This is the turning shell of a drone motor that reaches 44,100 rpm unloaded on a full 25.2 V battery and passes 0.22 N m to a propeller. Heights count from the motor's mounting face: a bonded steel ring, 26.54 mm outside, fills 5.6 to 13.6 mm; inside it 14 magnets of 1 mm thickness and 18 degrees of arc stand from 6.4 to 14.4 mm and need even spacing; the windings, 20 mm across, end at 14.8 mm. A shaft with a 5.53 mm press seat comes up from below, with a 6.8 mm collar at 15.2 mm, and the propeller's 11.6 mm hub is clamped on top at 18.8 mm by a nut on that shaft. The windings need cooling air, and 8,000 bells are made a year.

High speed asks for a light, strong and true shell, so the bell is turned from 7075-T6 and its openings are milled. The steel ring carries the field, which leaves the aluminium free to be thin: 0.5 mm above the lower rim's lead-in, which thins the edge itself to 0.25 mm, and 1.1 mm at the belly, both backed by the bonded ring in its 26.6 mm bore.

Above the ring, 14 pockets of 0.8 mm depth form a toothed rim. The teeth set the magnets' pitch, and the pocket floors stop their ends.

The web starts at 15.2 mm, 0.4 mm above the windings. Its 5.5 mm bore grips the shaft, and the collar below lets the nut clamp web and propeller together. The 11 mm seat gives the hub 71 mm2 to bear on. Outside the seat, five wide and five narrow windows let air through and leave five forked spokes.

The part in CadQuery (millimetres):

```python
"""Bell."""

import math
import cadquery as cq

CORNER_R = 1.1  # default only: the bell's windows and pockets pass SPOKE_R and COMB_R
STATOR_D = 22
POLES, AIR_GAP, MAGNET_T, MAGNET_ARC, RING_WALL, GLUE = 14, 0.2, 1, 18, 1.1, 0.06
RING_BORE = STATOR_D + 2 * (AIR_GAP + MAGNET_T)
BELL_BORE = RING_BORE + 2 * RING_WALL
BELL_Z, RING_TOP, WEB_Z, SEAT_Z, SEAT_D = 5.6, 13.6, 15.2, 18.8, 11
COMB_BORE = 22.6
COMB_DEPTH = 0.8
COMB_REACH = 13
COMB_R = 1.05
BELL_SIDE = [(13.7, BELL_Z), (14.4, 10), (13.5, 15), (12.7, 16.4), (11.4, 17.2)]
BELL_CROWN_Z, WINDOW_Z, SPOKE_PAIRS, SPOKE_R = 18.2, WEB_Z - 0.2, 5, 0.8
BELL_WIDE_WINDOW = [(6.1, 0), (12.4, -5.3), (11, 0), (12.4, 5.3)]
BELL_NARROW_WINDOW = [(6.1, -2.7), (10.6, -2.35), (10.6, 2.35), (6.1, 2.7)]
HUB_BORE = 5.5
LEAD_IN, EDGE = 0.3, 0.15


def flipped(points, sx=1, sy=1):
    return [(sx * x, sy * y) for x, y in points]


def window(points, radius=CORNER_R):
    """A polygon with round corners."""
    return cq.Sketch().polygon(points + points[:1]).vertices().fillet(radius).reset()


def bowed_window(points, radius=CORNER_R):
    """A triangle (apex, corner, middle of the base, corner) with a bowed base and round corners."""
    return (
        cq.Sketch()
        .segment(points[3], points[0])
        .segment(points[0], points[1])
        .arc(points[1], points[2], points[3])
        .assemble()
        .vertices()
        .fillet(radius)
        .reset()
    )


def magnet_pocket():
    """A gap between two teeth of the bell's rim; the cutter's corners lie behind the magnet."""
    half = [(x, x * math.tan(math.radians(MAGNET_ARC / 2)) + GLUE) for x in (COMB_BORE / 2 - 3 * COMB_R, COMB_REACH)]
    return window(half + flipped(half, 1, -1)[::-1], COMB_R)


def cutter(sketch, z, height):
    return cq.Workplane("XY").placeSketch(sketch).extrude(height).translate((0, 0, z))


bell = (
    cq.Workplane("XZ")
    .moveTo(*BELL_SIDE[0])
    .threePointArc(*BELL_SIDE[1:3])
    .threePointArc(*BELL_SIDE[3:])
    .lineTo(SEAT_D / 2, BELL_CROWN_Z)
    .lineTo(SEAT_D / 2, SEAT_Z)
    .lineTo(HUB_BORE / 2, SEAT_Z)
    .lineTo(HUB_BORE / 2, WEB_Z + EDGE)
    .lineTo(HUB_BORE / 2 + EDGE, WEB_Z)
    .lineTo(COMB_BORE / 2, WEB_Z)
    .lineTo(COMB_BORE / 2, RING_TOP)
    .lineTo(BELL_BORE / 2, RING_TOP)
    .lineTo(BELL_BORE / 2, BELL_Z + LEAD_IN)
    .lineTo(BELL_BORE / 2 + EDGE, BELL_Z)
    .close()
    .revolve(360, (0, 0, 0), (0, 1, 0))
)

pocket = cutter(magnet_pocket(), RING_TOP, COMB_DEPTH)
for i in range(POLES):
    bell = bell.cut(pocket.rotate((0, 0, 0), (0, 0, 1), i * 360 / POLES))

# Ten cooling windows leave five forked spokes
wide = cutter(bowed_window(BELL_WIDE_WINDOW, SPOKE_R), WINDOW_Z, SEAT_Z - WINDOW_Z)
narrow = cutter(window(BELL_NARROW_WINDOW, SPOKE_R), WINDOW_Z, SEAT_Z - WINDOW_Z)
for i in range(SPOKE_PAIRS):
    angle = i * 360 / SPOKE_PAIRS
    bell = bell.cut(wide.rotate((0, 0, 0), (0, 0, 1), angle))
    bell = bell.cut(narrow.rotate((0, 0, 0), (0, 0, 1), angle + 180 / SPOKE_PAIRS))

result = bell
```
